Design the left half of the fuselage of a 14 g flapping toy bird, split on the centre plane; 200,000 a year. It gets squeezed at launch and lands on grass. Places are mm aft of and above the wing pivot. The right half has two 3 mm pegs, 2.2 long, at (-28, -15) and (73.5, -8.5); the beak has a 3.6 mm spigot. It must bed its half of these: an 8.4 mm motor sleeve, 3.8 to 10.4 aft and 14.2 below; gear guards reaching 12.2 out at 15 below; the gear frame's post and web, 0.6 to 0.9 thick on the centre plane, in the back from 10 ahead of the pivot to 17 aft; a 20 × 4 × 12 cell centred at (-14.5, -16.4), sloping 48° down aft, with a 3 mm lamp ahead; a 32 × 16 × 0.4 board from (33.4, -33.1), rising 16°, its parts, belly switch and charging socket on this side; a 2 mm fin from 78 aft; and a 3 mm wide tail tang rising 18° to (92, -8.3). Leads up to 0.6 thick run from the board to the cell's lower end and the lamp, and two of 0.3 leave under the tang for the rudder's coil. The wing arms swing out through the back around the pivot.

A flying shell that is squeezed and dropped wants a thick, light, springy wall, so I mould it in bead foam, fused by steam, with about 3 mm of wall. Beside some seats it is thinner: a little under 2 mm at the corners of the cell's lower end, so the beads must be fine enough to fill that. Under the way for the coil's leads it runs out to about 0.7 mm at the rear end, which no bead will fill; over its last 5 mm that way must be cut right through the belly. Everything it holds goes in from the centre plane. All seats are therefore pockets open to the seam, most with 2 degrees of draft, and one straight pull frees them.

Ribs stand from the flank to the seam only where something needs holding. A 3 mm bulkhead grips the motor sleeve and stops short of the belly, so air can pass from the neck to the belly opening. Two sockets take the ends of the cell. Feet, a post and a bridge hold the board's rim, and inside the rim they are cut back 2.6 mm from the seam to clear its parts. The peg sockets are 0.05 mm larger all round than the pegs, which leaves room for glue. The back is open for 12 mm at the pivot, for the wing arms.

CAD program (FreeCAD, mm):

```python
"""Left body."""

import math
import FreeCAD as App
import Part
from FreeCAD import Vector

FOAM_DRAFT = 2
SPIGOT_D, SPIGOT_LENGTH = 3.6, 2  # locates the beak
BODY_ROWS = [
    (-33.0, -17.0, -24.4, -27.4, 4.1, 2.0, 5.0, 0.45),
    (-30.6, -11.5, -20.0, -26.5, 6.3, 3.0, 7.3, 0.45),
    (-25.5, -6.5, -15.5, -26.7, 8.6, 3.5, 9.8, 0.42),
    (-18.0, -3.4, -10.5, -28.0, 10.6, 3.6, 12.3, 0.42),
    (-9.0, -2.8, -4.5, -30.4, 12.0, 3.2, 14.8, 0.42),
    (2.0, -3.0, 3.0, -33.3, 11.8, 3.2, 15.1, 0.41),
    (8.0, -2.8, 8.4, -34.8, 11.3, 3.0, 14.7, 0.42),
    (14.0, -2.6, 14.0, -35.8, 10.8, 2.9, 14.1, 0.42),
    (28.0, -2.4, 28.0, -36.5, 9.6, 2.5, 12.7, 0.42),
    (44.0, -2.4, 44.0, -34.2, 8.0, 2.0, 11.1, 0.42),
    (60.0, -2.6, 60.0, -29.0, 6.3, 1.6, 9.0, 0.42),
    (74.0, -3.0, 74.0, -22.2, 5.0, 1.1, 6.9, 0.43),
    (84.0, -3.7, 84.0, -15.8, 4.2, 0.8, 5.4, 0.47),
    (91.0, -4.6, 91.0, -11.4, 3.6, 0.6, 4.3, 0.50),
]
BELLY_FULLNESS = 2.3
EYE_AT, EYE_LOOK, EYE_DEPTH, EYE_RADII = (-17.5, 11.3, -13.7), (-0.35, 0.94, -0.05), 0.6, (30, 9)  # the hollow under each brow; its radii along and across
BODY_WALL = 3.05
BULKHEAD_FRONT, BULKHEAD_REAR, BULKHEAD_BOTTOM, ROOM_END = 7.4, 10.4, -21.5, 74  # air passes under the bulkhead, from the neck past the motor to the belly opening
NECK_FRONT, NECK_REAR, NECK_WIDTH = -6.5, 5.5, 18.8
DOWELS, DOWEL_D, DOWEL_LENGTH, DOWEL_BOSS = [(-28, -15), (73.5, -8.5)], 3, 2.2, 7  # on the right half, in sockets of the left
SEAT_GAP, WIRE_WAY, CELL_WIRE_WAY = 0.05, 0.8, 3.4  # glue round what is bedded in the foam, and the grooves for the leads
CELL_SIZE, CELL_AT, CELL_SLOPE = (20, 4, 12), (-14.5, -16.4), 48
CELL_GRIP, CELL_LIP, CELL_SEAT_END = 2.5, 3.0, -4.5  # each end stands so deep in a socket of the foam
LAMP_AT, LAMP_D, LAMP_LENGTH, LAMP_FLANGE_D = (-1, -6.5), 3, 5.4, 3.8  # ahead of the cell, on its axes
MODULE = 0.3
PINION_TEETH, WHEEL_TEETH, SMALL_TEETH, CRANK_TEETH = 7, 35, 8, 36
SMALL_SHIFT = 0.5
MESH_BIAS = 0.03  # the axles stand so much closer, since the load spreads the gears by their play
FIRST_CENTRES = MODULE * (PINION_TEETH + WHEEL_TEETH) / 2 - MESH_BIAS
SECOND_CENTRES = MODULE * ((SMALL_TEETH + CRANK_TEETH) / 2 + SMALL_SHIFT) - MESH_BIAS
CRANK_Y, CRANK_Z = MODULE * CRANK_TEETH / 2, -15
COMPOUND_BEARING = 233  # from the right crank, degrees
LEAD_IN = 0.3
PLATE_FRONT, PLATE_REAR = 3.0, 3.8
SLEEVE_D = 8.4
SLEEVE_END = BULKHEAD_REAR
GUARD_Y, GUARD_WALL, GUARD_HEIGHT, GUARD_FRONT, GUARD_REAR = 11.5, 0.7, 3, -2.2, 6
SPINE_END = 17
POST_ROWS = [(PLATE_FRONT, -10.2, -1.8, 0.9), (-3.5, -8.0, -1.9, 0.76), (-10, -5.6, -3.6, 0.62)]
WEB_ROWS = [(PLATE_REAR, -10.4, -1.6, 0.9), (SLEEVE_END, -10.3, -1.7, 0.76), (SPINE_END, -4.5, -1.8, 0.62)]
GLUE_GAP = 0.05
SHEET = 2
FIN_FRONT = 78
TAIL_NOSE = (92, -8.3)
TAIL_SLOPE = 18
TANG_LENGTH, TANG_WIDTH = 14, 3  # the tailplane's tang fills the fin's slot and is bedded in the body
BOARD_LENGTH = 32
BOARD_HEIGHT = 16
BOARD = 0.4
BOARD_AT, BOARD_SLOPE = (33.4, -33.1), 16
PARTS_ROOM, BOARD_LAND = 2.6, 1.0
BOARD_GRIPS = [(-3, -4, 3, 1.5), (25, -4, 35, 1.5), (4.5, 13.5, 8, 18), (21, 14, 24, 26)]
SWITCH_AT = (9, -1.0)
SWITCH_OPENING = (12, 6)
SOCKET_AT = (22.5, 2.0)
SOCKET_SIZE = (3.6, 4.0, 3.2)


def polar(radius, degrees, centre=(0, 0)):
    return (centre[0] + radius * math.cos(math.radians(degrees)), centre[1] + radius * math.sin(math.radians(degrees)))


def bearing(start, end):
    return math.degrees(math.atan2(end[1] - start[1], end[0] - start[0]))


RIGHT_CRANK = (CRANK_Y, CRANK_Z)
COMPOUND = polar(SECOND_CENTRES, COMPOUND_BEARING, RIGHT_CRANK)
MOTOR = (0, COMPOUND[1] + math.sqrt(FIRST_CENTRES**2 - COMPOUND[0] ** 2))


def closed_wire(points):
    return Part.Wire([Part.makeLine(start, end) for start, end in zip(points, points[1:] + points[:1])])


def body_section(back_x, back_z, belly_x, belly_z, shoulder, crown, half_width, widest):
    """A crowned back between two shoulder creases, over full flanks and a round belly."""
    back, belly = Vector(back_x, 0, back_z), Vector(belly_x, 0, belly_z)
    depth = (belly - back).Length
    flank = [(shoulder, crown), (half_width - (half_width - shoulder) / 4, (crown + widest * depth) / 2)]
    for turn in map(math.radians, (0, 25, 50, 72)):
        flank.append((half_width * math.cos(turn) ** (2 / BELLY_FULLNESS), depth * (widest + (1 - widest) * math.sin(turn) ** (2 / BELLY_FULLNESS))))
    right, left = ([back + (belly - back) * (down / depth) + Vector(0, side * out, 0) for out, down in flank] for side in (1, -1))
    steps = [0.0, 4.0, 8.0, 15.0, 22.0, 28.0, 34.0]
    round_belly = Part.BSplineCurve()
    round_belly.interpolate(Points=[*right, belly, *left[::-1]], Parameters=steps + [2 * steps[-1] - s for s in steps[-2::-1]])
    return Part.Wire([Part.Arc(left[0], back, right[0]).toShape(), round_belly.toShape()])


def room_row(before, row, after):
    """A row of the skin moved in by the wall, and by more where the skin runs at a slant."""
    back_x, back_z, belly_x, belly_z, shoulder, crown, half_width, widest = row
    flank = BODY_WALL * math.hypot(1, (after[6] - before[6]) / (after[2] - before[2]))
    down = bearing((back_x, back_z), (belly_x, belly_z))
    belly = BODY_WALL / math.sin(math.radians(bearing(before[2:4], after[2:4]) - down))
    return (*polar(BODY_WALL, down, (back_x, back_z)), *polar(-belly, down, (belly_x, belly_z)), shoulder - 0.7 * flank, 0.75 * crown, half_width - flank, widest)


def eye_hollow(depth=EYE_DEPTH):
    """A barrel that lies along the left cheek and dips into it."""
    along, across = EYE_RADII
    start, end = (Vector(*polar(along, turn, (0, across - along)), 0) for turn in (70, 110))
    arc = Part.Arc(start, Vector(0, across, 0), end).toShape()
    sides = Part.makePolygon([end, Vector(end.x, 0, 0), Vector(start.x, 0, 0), start])
    barrel = Part.Face(Part.Wire([arc, *sides.Edges])).revolve(Vector(0, 0, 0), Vector(1, 0, 0), 360)
    at, look = (Vector(x, -y, z) for x, y, z in (EYE_AT, EYE_LOOK))
    look.normalize()
    barrel.Placement = App.Placement(at + look * (across - depth), App.Rotation(Vector(1, 0, 0), look.cross(Vector(0, 0, 1))))
    return barrel


def pocket(outline, depth, draft=FOAM_DRAFT):
    """A drafted pocket from the seam into the left half; outline gives its corners (x, z), counterclockwise."""
    inset = depth * math.tan(math.radians(draft))
    mouth = [Vector(x, 0, z) for x, z in outline]
    inward = [(end - start).cross(Vector(0, 1, 0)).normalize() for start, end in zip(mouth, mouth[1:] + mouth[:1])]
    floor = []
    for k, corner in enumerate(mouth):
        before, after = inward[k - 1], inward[k]
        floor.append(corner + (before + after) * (inset / (1 + before.dot(after))) + Vector(0, -depth, 0))
    return Part.makeLoft([closed_wire(mouth), closed_wire(floor)], True, True)


def rib(outline):
    """Foam that is left standing from the flank to the seam."""
    return pocket(outline, 15, -FOAM_DRAFT)


def span(x0, z0, x1, z1):
    return [(x0, z0), (x1, z0), (x1, z1), (x0, z1)]


def on_seam(at, slope, corners):
    """Where points of a sloping frame, such as the board's or the cell's, lie on the seam: (x, z)."""
    return [polar(y, slope + 90, polar(x, slope, at)) for x, y in corners]


def on_board(*sides):
    return on_seam(BOARD_AT, BOARD_SLOPE, span(*sides))


def on_cell(*sides):
    return on_seam(CELL_AT, -CELL_SLOPE, span(*sides))


def on_tail(*sides):
    return on_seam(TAIL_NOSE, TAIL_SLOPE, span(*sides))


def dowel(at, direction, diameter, length):
    """A drafted peg that stands at a point, with a lead-in at its tip."""
    tip = diameter / 2 - length * math.tan(math.radians(FOAM_DRAFT))
    profile = [(0, 0), (diameter / 2, 0), (tip, length - LEAD_IN), (tip - LEAD_IN, length), (0, length)]
    peg = Part.Face(closed_wire([Vector(x, 0, z) for x, z in profile])).revolve(Vector(0, 0, 0), Vector(0, 0, 1), 360)
    peg.Placement = App.Placement(at, App.Rotation(Vector(0, 0, 1), direction))
    return peg


def seam_dowels(gap=0.0):
    return [dowel(Vector(x, 0, z), Vector(0, -1, 0), DOWEL_D + 2 * gap, DOWEL_LENGTH + 4 * gap) for x, z in DOWELS]


def beak_spigot(gap=0.0):
    back, belly = (Vector(x, 0, z) for x, z in (BODY_ROWS[0][:2], BODY_ROWS[0][2:4]))
    return dowel((back + belly) * 0.5, (belly - back).cross(Vector(0, 1, 0)), SPIGOT_D + 2 * gap, SPIGOT_LENGTH + 4 * gap)


def body_skin():
    """The left half of the body, solid."""
    skin = Part.makeLoft([body_section(*row) for row in BODY_ROWS], True, False, False, 8)
    return skin.common(Part.makeBox(200, 50, 100, Vector(-60, -50, -60))).cut(eye_hollow())


def body_hollows():
    """All that is taken out of the foam: the room between its ribs, the openings, the seats and the ways for the leads."""
    cell_end, cell_face, cell_side = (size / 2 + SEAT_GAP for size in CELL_SIZE)
    cell_free, lip = cell_end - CELL_GRIP, cell_face + CELL_LIP
    room = Part.makeLoft([body_section(*room_row(*BODY_ROWS[k - 1:k + 2])) for k in range(1, len(BODY_ROWS) - 2)], True, True)
    room = room.cut(eye_hollow(EYE_DEPTH + BODY_WALL))
    # The room ends at the front in the sockets for the cell's ends, with the lamp's room ahead of the cell
    head = on_seam(CELL_AT, -CELL_SLOPE, [(-25, lip), (-cell_free, lip), (-cell_free, -cell_face), (LAMP_AT[0], -cell_face), (LAMP_AT[0], -15), (cell_free, -15), (cell_free, lip)])
    lip_end = (CELL_SEAT_END, head[-1][1] - (CELL_SEAT_END - head[-1][0]) * math.tan(math.radians(CELL_SLOPE)))
    room = room.common(pocket([*head, lip_end, (CELL_SEAT_END, -45), (ROOM_END, -45), (ROOM_END, head[0][1])], 15))
    room = room.cut(rib(span(BULKHEAD_FRONT, BULKHEAD_BOTTOM, BULKHEAD_REAR, 0)))
    room = room.cut(rib(span(DOWELS[1][0] - DOWEL_BOSS / 2, DOWELS[1][1] - DOWEL_BOSS / 2, ROOM_END + 1, 0)))
    for grip in BOARD_GRIPS:
        room = room.cut(rib(on_board(*grip)))
    hollows = [room, pocket(span(NECK_FRONT, -14, NECK_REAR, 2), NECK_WIDTH / 2)]

    # Seats of the frame's sleeve, guards, post and web
    guard_room = GUARD_HEIGHT / 2 + 0.6
    hollows += [
        Part.makeCylinder(SLEEVE_D / 2 - 0.05, SLEEVE_END - PLATE_REAR + 1, Vector(PLATE_REAR, *MOTOR), Vector(1, 0, 0)),
        pocket(span(GUARD_FRONT - 0.6, CRANK_Z - guard_room, GUARD_REAR + 0.6, CRANK_Z + guard_room), GUARD_Y + GUARD_WALL),
        pocket(span(POST_ROWS[-1][0] - 0.3, -9, NECK_FRONT + 1, 2), POST_ROWS[-1][3] / 2 + 0.04),
        pocket(span(NECK_REAR - 1, MOTOR[1], SPINE_END + 0.3, 2), WEB_ROWS[1][3] / 2),
    ]

    # Pocket of the cell, the groove for the leads round its lower end, and the seats of the lamp and the beak
    ahead, lowest, _, behind = on_cell(cell_free - 3, -cell_face - WIRE_WAY, cell_end + WIRE_WAY, 2 * lip)
    lamp_x, lamp_z = on_seam(CELL_AT, -CELL_SLOPE, [LAMP_AT])[0]
    way_x, way_z = polar(1, 180 - CELL_SLOPE)
    lamp, lamp_way = Vector(lamp_x, 0, lamp_z), Vector(way_x, 0, way_z)
    hollows += [
        pocket(on_cell(-cell_end, -cell_face, cell_end, cell_face), cell_side, draft=0),
        pocket([ahead, lowest, (CELL_SEAT_END + 1, lowest[1]), (CELL_SEAT_END + 1, behind[1]), behind], CELL_WIRE_WAY / 2),
        Part.makeCylinder(LAMP_D / 2 + GLUE_GAP / 2, LAMP_LENGTH, lamp, lamp_way),
        Part.makeCylinder(LAMP_FLANGE_D / 2 + SEAT_GAP, 2, lamp + lamp_way * (1 + SEAT_GAP - 2), lamp_way),
        beak_spigot(SEAT_GAP),
    ]

    # Groove for the board and room for its parts
    hollows += [
        pocket(on_board(-SEAT_GAP, -SEAT_GAP, BOARD_LENGTH + SEAT_GAP, BOARD_HEIGHT + SEAT_GAP), BOARD / 2),
        pocket(on_board(BOARD_LAND, BOARD_LAND, BOARD_LENGTH - BOARD_LAND, BOARD_HEIGHT - BOARD_LAND), PARTS_ROOM),
    ]

    # Belly openings for the switch and the charging socket
    socket_front, socket_rear = (SOCKET_AT[0] + way * (SOCKET_SIZE[0] / 2 + 0.4) for way in (-1, 1))
    hollows += [
        pocket(on_board(SWITCH_AT[0] - SWITCH_OPENING[0] / 2, -6, SWITCH_AT[0] + SWITCH_OPENING[0] / 2, 5), SWITCH_OPENING[1] / 2),
        pocket(on_board(socket_front, -6, socket_rear, 5), BOARD / 2 + SOCKET_SIZE[2] + 0.2),
    ]

    # Slots for the fin and the tailplane's tang, and under the tang the way for the coil's leads
    hollows += [
        pocket(span(FIN_FRONT, -25, 95, 2), SHEET / 2),
        pocket(on_tail(-TANG_LENGTH - SEAT_GAP, -SHEET / 2 - SEAT_GAP, 2, SHEET / 2 + SEAT_GAP), TANG_WIDTH / 2 + SEAT_GAP, draft=0),
        pocket(on_tail(-TANG_LENGTH - 7, -SHEET / 2 - WIRE_WAY - SEAT_GAP, 2, -SHEET / 4), SHEET / 2 + WIRE_WAY),
    ]
    return hollows


half = body_skin()
for hollow in body_hollows() + seam_dowels(SEAT_GAP):
    half = half.cut(hollow)

result = half.removeSplitter()
Part.show(result)
```
